- The face on which a small robot arm carries its tools, fixed to the hub of a force sensor.
- Tool side to ISO 9409-1-50-4-M6: rim Ø63, recess Ø31.5, four M6 on Ø50 at 45°, and a 6 mm pin hole on the same circle at 270°.
- Datum: the tool face. Tool screws reach 9 mm in.
- Sensor hub: Ø24, its face 11 mm behind the datum, with a Ø5.96 spigot 2 mm long. Four M4 threads on Ø16 from 0°, and a 3 mm pin 9 mm from the axis at 45°, standing out 4 mm.
- The sensor's fixed parts begin 11.5 mm behind the datum. Touching them would falsify the reading.
- 11 N m peak, about the axis or across it.
- Tools are changed often. 3,000 a year.

The standard fixes the front and the sensor the back, so what is left is how to join them in 11 mm. The piece is turned from 6061-T6, drilled and engraved on the mill and anodised against wear from tool changes.

The recess is 6 mm deep. That leaves a 5 mm floor, through which four countersunk M4 screws reach the hub. Their heads sink 0.15 mm below the floor, so nothing stands in the way of a tool's spigot.

The M6 threads go right through, and the tool screws fill 9 mm of them, one and a half diameters. Nothing stops a longer screw: with 2.5 mm more it presses on the sensor's fixed parts and falsifies the reading. So "M6, max. 10 mm deep" is engraved in the tool face, opposite the pin hole, where it is read before a tool goes on. A screw that keeps to it ends at least 1.5 mm off the sensor. The letters are cut 0.2 mm deep, and the tool still lies flat.

A Ø6 bore centres the flange on the hub's spigot, and the 3 mm pin fixes its angle. Tilted by 11 N m, the flange pulls its worst screw with 11 / (0.008 x 2) = 688 N.

The back is flat at 11 mm. It touches only the hub and clears the sensor's fixed parts by 0.5 mm.

The part in build123d (millimetres):

```python
"""Tool flange."""

import math
from build123d import *

LEAD_IN = 0.4
SUNK = 0.15  # a countersunk head under its face
SEAT = 0.004
DOWEL = 3
CLEAR = {2.5: 2.9, 3: 3.4, 4: 4.5, 6: 6.6}


def countersink(screw):
    return 2.24 * screw + 2 * SUNK


TOOL, TOOL_CIRCLE, TOOL_RECESS, TOOL_RECESS_DEPTH, TOOL_PIN, TOOL_FLANGE = 31.5, 25, 15.75, 6, 6, 11  # ISO 9409-1-50-4-M6
HUB_SCREW = 4
HUB_CIRCLE = 8
HUB_DOWEL_CIRCLE = 9
HUB_PILOT = 3
MARK, MARK_SIZE, MARK_AT, MARK_DEPTH = "M6, max. 10 mm deep", 3, 23, 0.2  # a screw 11.5 deep would press on the sensor


def polar(radius, degrees, *z):
    return (radius * math.cos(math.radians(degrees)), radius * math.sin(math.radians(degrees)), *z)


def circle_of(radius, count, *z, start=0):
    return [polar(radius, start + k * 360 / count, *z) for k in range(count)]


def outline(*corners, on=Plane.XZ):
    """A closed sketch through (u, v) or (u, v, fillet radius); on XZ it is the half section of a round piece."""
    with BuildSketch(on) as sketch:
        Polygon(*[c[:2] for c in corners], align=None)
        for c in corners:
            if len(c) > 2:
                fillet(sketch.vertices().sort_by_distance((c[0], c[1], 0))[0], c[2])
    return sketch.sketch


def half_section(outside, inside):
    return outline(*outside, *inside[::-1])


TOOL_BOLTS = circle_of(TOOL_CIRCLE, 4, start=45)
HUB_SCREWS = circle_of(HUB_CIRCLE, 4)
HUB_DOWEL = polar(HUB_DOWEL_CIRCLE, 45)


def tool_flange_profile():
    return ([(TOOL - 0.8, 0), (TOOL, 0.8), (TOOL, TOOL_FLANGE - LEAD_IN), (TOOL - LEAD_IN, TOOL_FLANGE)],
            [(TOOL_RECESS + LEAD_IN, 0), (TOOL_RECESS, LEAD_IN), (TOOL_RECESS, TOOL_RECESS_DEPTH), (HUB_PILOT, TOOL_RECESS_DEPTH), (HUB_PILOT, TOOL_FLANGE - LEAD_IN), (HUB_PILOT + LEAD_IN, TOOL_FLANGE)])


with BuildPart() as piece:
    revolve(half_section(*tool_flange_profile()), Axis.Z)
    with Locations(*TOOL_BOLTS):
        Hole(3)
    with Locations((0, -TOOL_CIRCLE)):
        Hole(TOOL_PIN / 2)
    with Locations(*[Pos(x, y, TOOL_RECESS_DEPTH) * Rot(180, 0, 0) for x, y in HUB_SCREWS]):
        CounterSinkHole(CLEAR[HUB_SCREW] / 2, countersink(HUB_SCREW) / 2, None, 90)
    with Locations(HUB_DOWEL):
        Hole(DOWEL / 2 + SEAT)
    with BuildSketch(Plane((0, MARK_AT, 0), x_dir=(-1, 0, 0), z_dir=(0, 0, -1))):  # engraved in the tool face, to be read from the tool's side
        Text(MARK, MARK_SIZE)
    extrude(amount=-MARK_DEPTH, mode=Mode.SUBTRACT)

result = piece.part
```
